If a robot's waist overruns, a lug under its turning head pushes this block along a straight pocket in the fixed base, until the block meets a tube that folds up and absorbs the energy.

Radii are from the waist axis, heights from the pocket's floor:
- Pocket: walls at 284 and 335 mm, 46 mm deep to the base's rim. Further than 105 mm from the pocket's middle, the inner wall steps back to 275 mm.
- A keeper plate lies on the rim, outward from radius 305 mm, 15 mm thick.
- Lug: radius 250 to 296 mm, 40 mm wide, underside at 50 mm. The head above it starts at 69 mm.
- Tubes: 40 mm across, lying on the floor at radius 305 mm, their ends 93 mm either side of the pocket's middle.

The waist must turn ±180° freely and meet a tube 1° later, from either side. Force: about 120 kN, while the tube folds over 90 mm. The block may be renewed after a hit. 300 a year.

A fixed block would steal angle from both ends of the circle, so this one slides before it meets a tube. For contact 1° past 180°, half the foot's length plus half the tongue's must be 68 mm: I take 45 and 23.

The foot is 50.2 mm wide and 45.6 mm high, which leaves 0.4 mm to each wall and to the keeper. The tongue rises beside the keeper to 65 mm, 4 mm under the head, and reaches inward over the rim. It overlaps the lug by 37 × 15 mm, of which 30 × 15 mm lies between the rounded corners. Spread over that, the force would press with 267 MPa, but when the block meets the tube the lug already stands 1° askew, which leaves 0.5 mm open across those 30 mm. So the lug's outer corner bears from the start, and dents are to be expected there, mostly in the lug: it is of ductile iron, softer than the block, and must be inspected after a hit. By the end of the fold it bears about 12 mm from the tongue's edge.

The block is rough-milled from square 42CrMo4 bar, quenched and tempered to 1000 to 1100 MPa, and milled to size. Then it is zinc-plated, and baked lest hydrogen make it brittle. It is hardened after roughing because the neck lies deep in the bar, where the steel would stay softer. The neck between foot and tongue is the weak place: 120 kN over 18.6 × 46 mm is 140 MPa in shear, and the overhanging contact twists it as well. By the end of the fold that contact is 23 mm from the neck's middle, and the twist is 2.8 kN m, or 3.2 kN m with friction of 0.15 where the lug slides inward along the tongue. Under twist alone, the whole neck would yield at 1.4 kN m in S355, and even at that steel's tensile strength of 470 MPa it would take only 1.9 kN m, so a block of S355 could lose its tongue. In 42CrMo4 the neck takes 4.0 kN m of twist alone, and about 3.6 kN m with the 120 kN across it, before it breaks. It may still yield in a full hit. That is acceptable in a piece that is then renewed, but a test must show that it holds while the tube folds.

CAD program (CadQuery, mm):

```python
"""Stop block, of 42CrMo4 at 1000 to 1100 MPa, zinc-plated and baked. z = 0 is the pocket's floor, and x = 0 lies at radius 305 mm; +x points to the waist axis, and y runs along the pocket."""

import cadquery as cq

BASE_H = 290
STOP_FLOOR = 244
STOP_WIDTH = 60
STOP_PLAY = 0.4
STOP_HALF = 45
STOP_TONGUE = (2, 46, 23, 65)
STOP_RIB = 9
STOP_GUIDE = STOP_WIDTH / 2 - STOP_RIB


def oblong(x0, x1, y0, y1, radius):
    return (
        cq.Sketch()
        .push([((x0 + x1) / 2, (y0 + y1) / 2)])
        .rect(x1 - x0, y1 - y0)
        .reset()
        .vertices()
        .fillet(radius)
        .reset()
    )


def stop_outlines():
    """The stop block's foot and its tongue, from above."""
    x0, x1, half, _ = STOP_TONGUE
    return oblong(STOP_PLAY - STOP_WIDTH / 2, STOP_GUIDE - STOP_PLAY, -STOP_HALF, STOP_HALF, 3), oblong(x0, x1, -half, half, 3)


(foot, tongue), deep = stop_outlines(), BASE_H - STOP_FLOOR

neck = (
    cq.Workplane("XY").placeSketch(tongue).extrude(STOP_TONGUE[3])
    .intersect(cq.Workplane("XY").placeSketch(foot).extrude(STOP_TONGUE[3]))
)
head = cq.Workplane("XY", origin=(0, 0, deep + 1)).placeSketch(tongue).extrude(STOP_TONGUE[3] - deep - 1)

result = (
    cq.Workplane("XY")
    .placeSketch(foot)
    .extrude(deep - STOP_PLAY)
    .union(neck)
    .union(head)
)
```
